The rear table of a laminator hangs between two side plates, and this part closes and fastens one end of it. The table is a folded sheet, 1.52 mm thick with a 2 mm inside bend. From its outer corner the top runs 93 mm towards the rollers and the apron 102 mm down. The sheet stops 0.5 mm short of the side plate. A 20 x 50 mm steel tube runs under the top, its centre 66 mm from the corner, and butts against this part. M6 screws come through the side plate from outside, 36 mm in from the corner and 22 and 68 mm down; nobody can reach behind them with a spanner. One end may have to carry a whole 15 kg board. Indoor use, 800 a year.

The screws can only be turned from outside, so the threads have to be fixed in this part. I make it a flat plate of 2.28 mm DC01 with two M6 clinch nuts in 8.7 mm holes. It is laser cut, and welded to both the sheet and the tube.

The plate fits inside the fold: it starts 1.52 mm in from the corner both ways and measures 91.5 x 100.5 mm, so its far edges end flush with the top and the apron. Its corners are rounded to 4 mm, which clears the 2 mm bend.

It is set 0.5 mm proud of the sheet's end. The plate, and not the sheet's cut edge, then beds on the side plate when the screws pull up. The load is light: 150 N at the table's far edge, 57 mm from the line of the two M6 screws, puts 75 N downward and 150 x 57 / 46 = 186 N sideways on each.

CAD program (FreeCAD, mm):

```python
"""Rear table end."""

import FreeCAD as App
import Part
from FreeCAD import Vector

CLINCH_D = {4: 5.4, 6: 8.7}
NIP_Y = 20
HEAD_Z = 662
RIM_T = 2.28
TABLE_Z, APRON_Y = 764, 168
TABLE_T, NIP_OPENING = 1.52, 110  # the sheet, and the opening between front and rear tables at the rollers
APRON_H = TABLE_Z - HEAD_Z
REAR_W = APRON_Y - NIP_Y - NIP_OPENING / 2
TABLE_HOLES = [(36, -22), (36, -68)]  # from the table's outer corner
width = REAR_W

plate = Part.makeBox(width - TABLE_T, APRON_H - TABLE_T, RIM_T, Vector(TABLE_T, -APRON_H, 0))
corners = [e for e in plate.Edges if e.BoundBox.ZLength > RIM_T / 2]
plate = plate.makeFillet(4, corners)

holes = [Part.makeCylinder(CLINCH_D[6] / 2, RIM_T + 2, Vector(x, y, -1)) for x, y in TABLE_HOLES]
result = plate.cut(holes)
Part.show(result)
```
